People round a robot must see from every side that it is live. A ring of green LEDs sits at the top of its base, and this part covers it and lets the light out.

Heights count from the shoulder where the base's cone ends, 179 mm across. On it stands a step 172.6 mm across and 1.5 high. The LED board lies on the step: 151 to 172.7 mm across, its top at 3.1. The part goes on from above, over a rim 150 mm across. A rubber seal lip above leans on it with 20 N, at 174 mm diameter and 14.3 high, so it needs a flat face there. The housing above is 178 mm across. Coolant mist and chips reach it. 1,500 a year.

The ring needs a side wall that glows and a roof for the seal lip, so its section is an L. Both legs are 2.5 mm thick, which lets the moulding cool evenly. The ring is moulded in a clear polyamide 12, which passes the light, takes knocks from chips and tools, and resists coolant. Polycarbonate is clear and tough too, and costs less, but it doesn't stand the coolant mist: water-mixed coolant is alkaline and often holds amines, which craze polycarbonate and make it brittle.

The wall is 178 mm across at its foot, in line with the housing, and 14.3 high. It leans in by 0.25 mm over that height so that the ring leaves the mould. Its 173 mm bore goes over the step with 0.2 mm all round, where a bead of adhesive seals it. The LED board is wider than the step, and at the top of a 172.7 mm board the leaning bore has only 0.08 mm to spare all round. A moulding this wide can come out 0.3 mm too small across, and would then jam on the board. So the board's designer is asked to cut its outside from 172.7 to 172 mm, which leaves 0.4 mm all round.

The roof reaches inward to 151 mm, which passes the 150 mm rim with 0.5 mm to spare all round. Its underside stands 8.7 mm above the board, which leaves room for the LEDs. The shape has no undercut, and a plain two-part mould with an edge gate at the foot makes it.

The model, in build123d:

```python
"""Light ring, moulded in clear polyamide 12."""

import math
from dataclasses import dataclass
from build123d import *

SHOULDER_HEIGHT = 236.3
FLANK = 15  # taper of the clamp rims
BAND = 2
PILOT_HEIGHT = 1.5
BEARING_WIDTH = 7
END_WALL = 10
BEARING_LIP = 1.5
BEARING_COLLAR = END_WALL - BEARING_LIP - BEARING_WIDTH
RETAINER_NIP = 0.15
CAM_RECESS = 2
CAM_HUB = 5
SPACER, FRICTION, NUT, BOARD = 1.52, 0.91, 3, 1.6
TRACK, READER, AIR_GAP = 1.5, 0.9, 0.4  # an encoder ring, its reader, and the gap between them
HUB = 5.7
HUB_BORE = 4.8
MOTOR_SHIM = 0.76


@dataclass(frozen=True)
class Rear:
    """Shaft end, brake, encoders and board of a drive. Round sizes are radii; heights count from the carrier's back."""

    name: str
    bearing: str
    journal: float
    bearing_r: float
    bore: float
    groove: float
    circlip: float
    flat: float
    sleeve: float
    ring: float
    star_tip: float
    star_root: float
    star: float
    spring: float
    track: tuple
    pin_at: float
    pin_d: float
    solenoid: float
    solenoid_l: float
    post_at: float
    post: float
    lead_at: float
    lead_d: float
    lead_angle: float
    board_r: float

    stack = property(lambda k: k.journal - 0.5)
    cam_thread = property(lambda k: k.journal + 1.5)
    abutment = property(lambda k: k.bearing_r - 1.5)
    retainer_at = property(lambda k: k.bearing_r + 3.5)
    retainer_r = property(lambda k: k.bearing_r + 7.5)
    star_at = property(lambda k: k.circlip + SPACER + FRICTION)
    star_top = property(lambda k: k.star_at + k.star)
    spring_at = property(lambda k: k.star_top + FRICTION + SPACER)
    nut_at = property(lambda k: k.spring_at + k.spring)
    motor_track = property(lambda k: k.post - READER - AIR_GAP - TRACK)
    motor_hub = property(lambda k: k.motor_track - HUB)
    shaft_end = property(lambda k: k.motor_hub + HUB_BORE - MOTOR_SHIM)
    shaft_tip = property(lambda k: k.stack - 0.7)
    output_track = property(lambda k: k.post + BOARD + READER + AIR_GAP)
    sleeve_end = property(lambda k: k.output_track + TRACK + HUB)
    sleeve_tip = property(lambda k: k.sleeve - 0.5)
    sleeve_flat = property(lambda k: k.sleeve - 0.8)
    sleeve_bore = property(lambda k: k.sleeve - 3)
    hub_r = property(lambda k: k.track[1] + 1)
    reader_at = property(lambda k: sum(k.track) / 2)
    stroke = property(lambda k: math.ceil(k.star + 1))
    foot = property(lambda k: [(k.post_at - 1.5, side * (k.solenoid / 2 + 4)) for side in (1, -1)])


@dataclass(frozen=True)
class Size:
    """One size of joint. Round sizes are radii; heights count from the output face into the housing."""

    name: str
    rear: Rear
    r: float
    wall: float
    end_wall: float
    gap: float
    rim: float
    neck: float
    fillet: float
    lip: float
    spigot: float
    port: float
    dowel: int
    dowel_at: float
    clamp_screw: tuple
    clamp_at: float
    clamp_seat: float
    ratio: int
    pitch: float
    spline: float
    ring: float
    screws: int
    out_screw: tuple
    out_thread: float
    out_at: float
    gear_screw: tuple
    gear_at: float
    ledge_bore: float
    flange: float
    teeth: float
    ring_at: float
    brim_at: float
    brim: float
    carrier_flange: float
    seal: float
    seat: float
    collar: float
    stator: float
    stator_bore: float
    motor: float
    turns: float
    corner: float
    tie: tuple  # which of the board's posts the wires are tied to, and their heading there
    spring_force: float
    motor_torque: float
    rated: float
    peak: float
    speed: float

    root = property(lambda j: j.flank(j.neck))
    clamp_r = property(lambda j: j.r - BAND)
    clamp_bore = property(lambda j: j.neck + round(0.8 * j.fillet, 1))
    clamp_half = property(lambda j: j.gap / 2 - 0.8)
    tube_floor = property(lambda j: j.gap / 2 + max(j.end_wall - 2, 6))
    drive_flat = property(lambda j: j.seat - 1)
    pilot = property(lambda j: math.ceil(j.pitch + 1))
    brim_bore = property(lambda j: j.spline + 5)
    plate_r = property(lambda j: j.stator + 1.5)
    plate_rim = property(lambda j: j.brim_bore + 1.2)
    front_bearing = property(lambda j: j.cam_face - NUT - 0.5 - BEARING_WIDTH)
    cam_at = property(lambda j: j.flange + PILOT_HEIGHT + 1)
    cam_face = property(lambda j: j.cam_at + CAM_RECESS)
    cam_end = property(lambda j: j.race_at + CAM_HUB)
    race_at = property(lambda j: j.flange + j.teeth)
    carrier_at = property(lambda j: j.brim_at + j.brim)
    ledge = property(lambda j: j.carrier_at + j.carrier_flange)
    engaged = property(lambda j: j.ring_at + j.gear_screw[1] - j.ledge)
    ledge_back = property(lambda j: j.ledge + j.engaged + j.gear_screw[0] + 3)
    plate_back = property(lambda j: j.carrier_at + j.seal + 1)
    stator_at = property(lambda j: j.plate_back + 1.5)
    core_at = property(lambda j: j.stator_at + j.turns)
    core_end = property(lambda j: j.stator_at + j.motor - j.turns)
    wall_at = property(lambda j: j.stator_at + j.motor + 2)
    rear_bearing = property(lambda j: j.wall_at + BEARING_LIP)
    back = property(lambda j: j.wall_at + END_WALL)
    retainer_floor = property(lambda j: j.back - BEARING_COLLAR - RETAINER_NIP)
    out_seat = property(lambda j: j.out_screw[0] + 3)
    unit_seat = property(lambda j: j.ledge - 3.3)

    def flank(self, r):
        return self.lip + (self.rim - r) * math.tan(math.radians(FLANK))


LARGE_REAR = Rear("Large", "6807", journal=17.5, bearing_r=23.5, bore=14.25, groove=16.15, circlip=1.5, flat=16, sleeve=13.5, ring=23.5,
                  star_tip=40, star_root=25, star=2.28, spring=4, track=(14.5, 22.5), pin_at=36.25, pin_d=6, solenoid=16, solenoid_l=28,
                  post_at=46.5, post=25, lead_at=46.5, lead_d=11, lead_angle=300, board_r=51.5)
LARGE = Size("Large", LARGE_REAR, r=89, wall=6, end_wall=12, gap=16, rim=75, neck=70, fillet=1.7, lip=3.5, spigot=67, port=54, dowel=6, dowel_at=60.5,
             clamp_screw=(5, 16), clamp_at=81, clamp_seat=8, ratio=161, pitch=56, spline=70, ring=85, screws=16,
             out_screw=(5, 35), out_thread=9, out_at=62, gear_screw=(5, 55), gear_at=80, ledge_bore=74, flange=17, teeth=19, ring_at=27, brim_at=61, brim=4,
             carrier_flange=7, seal=5, seat=21, collar=22.5, stator=65, stator_bore=42, motor=44, turns=7, corner=8, tie=(0, 20),
             spring_force=900, motor_torque=6.05, rated=730, peak=738, speed=120)


@dataclass(frozen=True)
class Elbow:
    """A housing: a barrel along z that turns into a side port along x."""

    mouth: Size
    side: Size
    out: float  # output face to the port's axis
    reach: float  # barrel's axis to the port's face
    sweep: tuple  # the outer corner's run along the barrel and along the port
    crotch: float  # the inner corner's radius
    cap_point: tuple  # x and z from where the axes cross
    cap_heel: tuple
    cap_width: float


BASE_HOUSING = Elbow(LARGE, LARGE, 130, 138, (100, 60), 8, (-89, -22), (15, 89), 112)
BASE_CONE = 84
BASE_HEIGHT = SHOULDER_HEIGHT - BASE_HOUSING.out
LIGHT_HEIGHT, LIGHT_WALL = BASE_HEIGHT - LARGE.gap / 2 - BASE_CONE, 2.5


def corners(section):
    """The corners (r, z) of a half section; a third number breaks that corner with a chamfer, or, if negative, asks for a fillet."""
    out = []
    for before, here, after in zip(section[-1:] + section[:-1], section, section[1:] + section[:1]):
        for other in (before, after) if len(here) > 2 and here[2] > 0 else (None,):
            share = here[2] / math.dist(here[:2], other[:2]) if other else 0
            point = tuple(a + (b - a) * share for a, b in zip(here[:2], other or here))
            if not out or math.dist(point, out[-1]) > 1e-6:
                out.append(point)
    return out


def half(section, plane=Plane.XZ):
    with BuildSketch(plane) as sketch:
        Polygon(*corners(section), align=None)
        for r, z, edge in (p for p in section if len(p) > 2 and p[2] < 0):
            fillet(sketch.vertices().sort_by_distance((r, z, 0))[0], -edge)
    return sketch.sketch


def bores(groups):
    """What the drills, reamers and taps take away."""
    tools = []
    for h in groups:
        for mouth in h.mouths:
            tools.append(Solid.make_cylinder(h.d / 2, h.depth, Plane(mouth, z_dir=h.way)))
            if h.kind in ("tap", "ream"):
                tools.append(Solid.make_cylinder(h.core / 2, h.core_depth, Plane(mouth, z_dir=h.way)))
            if h.kind == "blind":  # ends in the drill's point
                tools.append(Solid.make_cone(h.d / 2, 0, 0.3 * h.d, Plane(mouth, z_dir=h.way).offset(h.depth)))
    return tools


def light_ring_section():
    r, inner, under = LARGE.r, LARGE.r - LIGHT_WALL, LIGHT_HEIGHT - LIGHT_WALL
    return [(inner, 0), (r, 0), (r - 0.25, LIGHT_HEIGHT, 0.5), (LARGE.rim + 0.5, LIGHT_HEIGHT), (LARGE.rim + 0.6, under), (inner - 0.25, under, 0.8)]


section = light_ring_section()
holes = ()

with BuildPart() as piece:
    revolve(half(section), Axis.Z)
    if holes:
        add(bores(holes), mode=Mode.SUBTRACT)

result = piece.part
```
